- Housing of a self-closing air valve through which a robot feeds its tool; 10 bar, 1,500 l/min.
- Datum: its seat on an aluminium body, forwards positive.
- Body: thread M24 x 1.5, 16 mm deep; bore 22.5 mm on to 44 mm deep; counterbore 25 x 3.2 mm at the seat for a seal. A 19 mm supply hole enters from the side, centred 32.5 mm deep; its axis passes 13 mm beside the bore's.
- Room in front: 20 mm radius, up to 11.5 mm high.
- Poppet: head 16.4 mm across and 11 mm long, its front at +7.5 mm when shut and its first 1.2 mm tapered; behind it three wings on 19.9 mm, reaching back to -18.5 mm. It moves back 13.5 mm and must stay guided.
- The tool's nipple, also 16.4 mm, follows the head in. Slots 3 mm deep in its end let the air into it. It must be sealed before the head lets air pass.
- Unscrewed for service; 400 a year.

Damp, grease and regular unscrewing suit stainless steel, and 303 turns well. I start from 27 mm hexagon bar, so the spanner faces come free, and turn the corners down to 30 mm.

The front bore is 16.5 mm and has two inner grooves, 3.5 and 8.5 mm from the front. The nipple seals once its slots are past the first ring, after 6.5 mm of travel; the head leaves the second after 7.3 mm. That leaves 0.8 mm in hand. Each groove is 18.9 mm across and squeezes a 1.5 mm ring on the 16.4 mm head by 17%.

Behind, the bore opens at 45° to a 20 mm chamber, and that cone is the poppet's stop. The chamber runs on to 38 mm from the front, so at full lift nearly 12 mm of wing is still guided. The sleeve there is only 1 mm thick, and it covers part of the supply hole: guidance costs some flow.

Under the hexagon a groove 21.8 mm across holds a 2 mm O-ring, squeezed by 20% in the counterbore.

The model, in OpenSCAD:

```openscad
// Coupling shell. Its chamber guides the poppet over the whole lift, and both of the valve's rings lie in its bore.
// z = 0 is the hexagon's front, 7.5 mm ahead of the seat; z runs forwards.

$fn = 96;

COUPLING_TAP = [24, 22.5, 16, 44];  // M24 x 1.5
HEX_AF = 27;
HEX_H = 7.5;
HEX_CORNER_D = 30;
HEX_CHAMFER = 0.8;
MOUTH_D = 21;
MOUTH_DEPTH = 1.5;
VALVE_D = 16.5;
// from the hexagon's top
SHELL_L = 38;
SHELL_THREAD_END = 21;
SLEEVE_D = 22;
VALVE_L = 11;
CHAMBER_D = 20;
SHELL_GLAND_D = 21.8;
SHELL_GLAND_W = 2.65;
VALVE_RINGS = [3.5, 8.5];
VALVE_GLAND_D = 18.9;
VALVE_GLAND_W = 2;
CHAMBER_AT = VALVE_L + (CHAMBER_D - VALVE_D) / 2;
eps = 0.01;

// A groove in a half section, open from its root outward (1) or inward (-1).
module gland(root, z, width, out = 1) {
    translate([root + out * width, z])
        square([2 * width, width], center = true);
}

thread = COUPLING_TAP[0] / 2;
sleeve = SLEEVE_D / 2;

module half_section() {
    difference() {
        polygon([
            [MOUTH_D / 2, 0],
            [VALVE_D / 2, -MOUTH_DEPTH],
            [VALVE_D / 2, -VALVE_L],
            [CHAMBER_D / 2, -CHAMBER_AT],
            [CHAMBER_D / 2, -SHELL_L],
            [sleeve, -SHELL_L],
            [sleeve, -SHELL_THREAD_END],
            [thread, thread - sleeve - SHELL_THREAD_END],
            [thread, -HEX_H],
            [HEX_CORNER_D / 2, -HEX_H],
            [HEX_CORNER_D / 2, -HEX_CHAMFER],
            [HEX_AF / 2, 0]
        ]);
        gland(SHELL_GLAND_D / 2, -HEX_H - SHELL_GLAND_W / 2, SHELL_GLAND_W);
        for (at = VALVE_RINGS)
            gland(VALVE_GLAND_D / 2, -at, VALVE_GLAND_W, -1);
    }
}

module shell() {
    intersection() {
        rotate_extrude()
            half_section();
        translate([0, 0, -SHELL_L - eps])
            linear_extrude(SHELL_L + 2 * eps)
                circle(r = HEX_AF / 2 / cos(30), $fn = 6);
    }
}

shell();
```
